A nylon calf cuff is glued to two aluminium struts and screwed to each at two places. Nylon creeps under a tight screw, and the joint then works loose. This part must prevent that.

- Datum: the strut's outer face, with a 5.4 mm hole for the screw.
- The cuff's wall and glue line together are 2.2 mm thick here. The hole through the wall may be up to 8 mm wide, and a flat round it up to 10 mm.
- A stainless M4 button head screw, head 7.6 mm across, passes through to a nut behind the strut and clamps with about 2 kN.
- The wall must still be held down on the strut.
- The glue carries the shear between cuff and strut.
- Sweat is present. 160 a year.

The clamp has to bypass the nylon, so a metal sleeve stands on the strut and takes the screw's head. Its length under the flange is 2.2 mm, the same as wall and glue, so the flange just reaches the nylon and holds it down while the metal takes the force.

The body is 7.5 mm across. After its 0.2 mm chamfer it bears on a ring from 5.4 to 7.1 mm, 16.7 mm², so 2 kN gives 120 MPa. That is safe in 6061-T6. Left bare, though, the aluminium would corrode in sweat against the stainless screw, so the sleeve is anodised all over, bore included, and sealed. The coat moves the foot and the flange's underside the same way by the same few microns, so the length between them stays 2.2 mm. The flange, 9 mm across and 0.5 mm thick, reaches past the screw's head onto the flat. The 4.3 mm bore clears the screw.

All of it is round, so it is turned from bar, drilled and parted off, then faced to length, the one size that matters, and anodised last.

CAD program (FreeCAD, mm):

```python
"""Cuff sleeve, 6061-T6, anodised and sealed after turning."""

import FreeCAD as App
import Part
from FreeCAD import Vector

STRUT_T = 3
CUFF_COVER = 2.7
SCREW_FLAT = STRUT_T + CUFF_COVER - 0.5  # from a strut's inner face
SLEEVE_D, SLEEVE_BORE, SLEEVE_L, SLEEVE_PLAY, SLEEVE_FLANGE = 7.5, 4.3, SCREW_FLAT - STRUT_T, 0.2, (9, 0.5)  # takes the screw's clamp off the nylon

sleeve = Part.makeCylinder(SLEEVE_D / 2, SLEEVE_L)
sleeve = sleeve.makeChamfer(SLEEVE_PLAY, [e for e in sleeve.Edges if e.BoundBox.ZMax < 0.01])
flange = Part.makeCylinder(SLEEVE_FLANGE[0] / 2, SLEEVE_FLANGE[1], Vector(0, 0, SLEEVE_L))
bore = Part.makeCylinder(SLEEVE_BORE / 2, SLEEVE_L + SLEEVE_FLANGE[1] + 2, Vector(0, 0, -1))
sleeve = sleeve.fuse(flange).cut(bore).removeSplitter()

result = sleeve
Part.show(result)
```
